Design the small half of a compound gear for a model servo. It turns on a fixed steel pin and carries a wheel that drives it. Take the face where pinion and wheel meet as z 0, with the wheel above.

- Pin: 2.002 to 2.008 mm in diameter, greased.
- Own wheel: steel, 1.0 mm thick, from z 0 to 1.0. Its hole may be shaped to suit. It passes on 0.05 N m at stall, in both directions, and must never slip.
- Driven gear: 48 teeth, module 0.3, 20°, profile shift -0.3, on an axis 9 mm away, from z -0.4 to -1.6. The reduction is 4:1.
- End faces: a brass bush at z 1.25 and another gear's end at z -2.1. Only the pinion may rub on the bush, not the wheel.
- Speed: about 6,200 rpm.
- 20,000 a year.

The torque puts 0.05 / 0.0018 = 28 N on the teeth, and over 1.2 mm of face the flank pressure is about 437 x √(28 / 4.3 x 1.25) = 1,250 MPa. That calls for case-hardened steel, turned and hobbed.

Twelve teeth give the 4:1, with a +0.3 shift to suit the driven gear. They are 2 mm long, so the driven gear stays in mesh as both float endways.

The same teeth run on through the wheel, turned down to 3.92 mm. In a hole of matching shape their flanks carry the torque, so the joint cannot slip as a plain press fit could. The full-height teeth form the shoulder that the wheel stops on. The spigot is 1.15 mm long and tapers to a plain ring, which leads it into the wheel and stands 0.15 mm out to run on the bush.

Only 0.5 mm of steel is left between tooth root and bore, and pressing closes it. The bore is therefore reamed to 2.03 mm.

The part in FreeCAD (millimetres):

```python
"""First pinion."""

import FreeCAD as App
import Part
from FreeCAD import Vector
from math import acos, asin, cos, hypot, pi, radians, sin, sqrt, tan


class Gear:
    def __init__(self, module, teeth, shift, face, backlash):
        self.module = module
        self.teeth = teeth
        self.shift = shift
        self.face = face
        self.backlash = backlash


class Serration:
    def __init__(self, pinion, minor, major):
        self.pinion = pinion
        self.minor = minor
        self.major = major


FIRST_WHEEL = Gear(0.3, 48, -0.3, 1, 0.05)
FIRST_PINION = Gear(0.3, 12, 0.3, 2, 0.03)
PRESSURE_ANGLE, ROOT_FILLET = 20, 0.38  # the fillet in modules
FIRST_BORE = 2.03  # the thin first pinion closes most as it is pressed into its wheel
FIRST_SPIGOT = Serration(FIRST_PINION, 3.3, 3.9)
SPIGOT_PRESS = 0.02  # over the crests; the flanks carry the torque
THRUST = 0.15  # a spigot stands so far out of its wheel
LEAD_IN = 0.15


def tip_d(gear):
    return gear.module * (gear.teeth + 2 + 2 * gear.shift)


def root_d(gear):
    return tip_d(gear) - 4.5 * gear.module


def toothed(gear):
    """Outline of an involute spur gear with filleted roots, with a tooth on +x."""
    alpha, pitch = radians(PRESSURE_ANGLE), 2 * pi / gear.teeth
    base = gear.module * gear.teeth / 2 * cos(alpha)
    root, tip, blend = root_d(gear) / 2, tip_d(gear) / 2, ROOT_FILLET * gear.module
    thickness = gear.module * (pi / 2 + 2 * gear.shift * tan(alpha)) - gear.backlash / 2

    def half(r):
        roll = acos(min(base / r, 1))
        return thickness / (gear.module * gear.teeth) + tan(alpha) - alpha - tan(roll) + roll

    def point(r, angle):
        return Vector(r * cos(angle), r * sin(angle), 0)

    # The fillet meets the flank at the radius foot, and the root circle at the angle toe from the tooth's middle.
    foot = sqrt((root + blend) ** 2 - blend**2)
    toe = half(base) + asin(blend / (root + blend))
    if foot > base:
        foot = hypot(base, sqrt((root + blend) ** 2 - base**2) - blend)
        toe = half(root + blend) + blend / base
    start = max(foot, base)

    def side_edges(middle_angle, side):
        """Edges of one side of a tooth, from the root to the tip."""
        flank = [point(r, middle_angle + side * half(r)) for r in (foot, start, (start + tip) / 2, tip)]
        low = point(root, middle_angle + side * toe)
        centre = point(root + blend, middle_angle + side * toe)
        middle = centre + ((low - centre) + (flank[0] - centre)).normalize() * blend
        edges = [Part.Arc(low, middle, flank[0]).toShape()]
        if start > foot:
            edges.append(Part.LineSegment(*flank[:2]).toShape())
        edges.append(Part.Arc(*flank[1:]).toShape())
        return edges

    edges = []
    for k in range(gear.teeth):
        edges += side_edges(k * pitch, -1)
        edges.append(Part.Arc(point(tip, k * pitch - half(tip)), point(tip, k * pitch), point(tip, k * pitch + half(tip))).toShape())
        edges += reversed(side_edges(k * pitch, 1))
        edges.append(Part.Arc(point(root, k * pitch + toe), point(root, (k + 0.5) * pitch), point(root, (k + 1) * pitch - toe)).toShape())
    return Part.Face(Part.Wire(edges))


def half_section(*points):
    """A closed outline of (radius, z) corners, to be revolved about z."""
    corners = [Vector(r, 0, z) for r, z in points]
    return Part.Face(Part.makePolygon(corners + corners[:1]))


def bore_section(d, z0, z1, lead=LEAD_IN):
    """Half section of a through bore with a lead-in at each end."""
    r = d / 2
    return half_section((0, z0), (r + lead, z0), (r, z0 + lead), (r, z1 - lead), (r + lead, z1), (0, z1))


def spigot_outline(spigot, spigot_l):
    """Radius and z of a spigot's blank, from the plain ring at its end to the teeth."""
    gear, crest = spigot.pinion, (spigot.major + SPIGOT_PRESS) / 2
    return [(root_d(gear) / 2 - 0.05, spigot_l), (crest, spigot_l - 2 * THRUST), (crest, 0)]


spigot = FIRST_SPIGOT
spigot_l = FIRST_WHEEL.face + THRUST
bore = FIRST_BORE

gear = spigot.pinion
origin, axis = Vector(0, 0, 0), Vector(0, 0, 1)
teeth = toothed(gear).translated(Vector(0, 0, -gear.face)).extrude(Vector(0, 0, gear.face + spigot_l))

# The blank turns down the spigot only, and is wider than the teeth below it.
wide = tip_d(gear)
blank = half_section(
    (0, -gear.face), (0, spigot_l), *spigot_outline(spigot, spigot_l), (wide, 0), (wide, -gear.face)
).revolve(origin, axis, 360)
blank.rotate(origin, axis, 180 / gear.teeth)  # the seam lies in a tooth gap, so that no crest is split

part = teeth.common(blank)
part = part.cut(bore_section(bore, -gear.face, spigot_l, 0.1).revolve(origin, axis, 360))

result = part
Part.show(result)
```
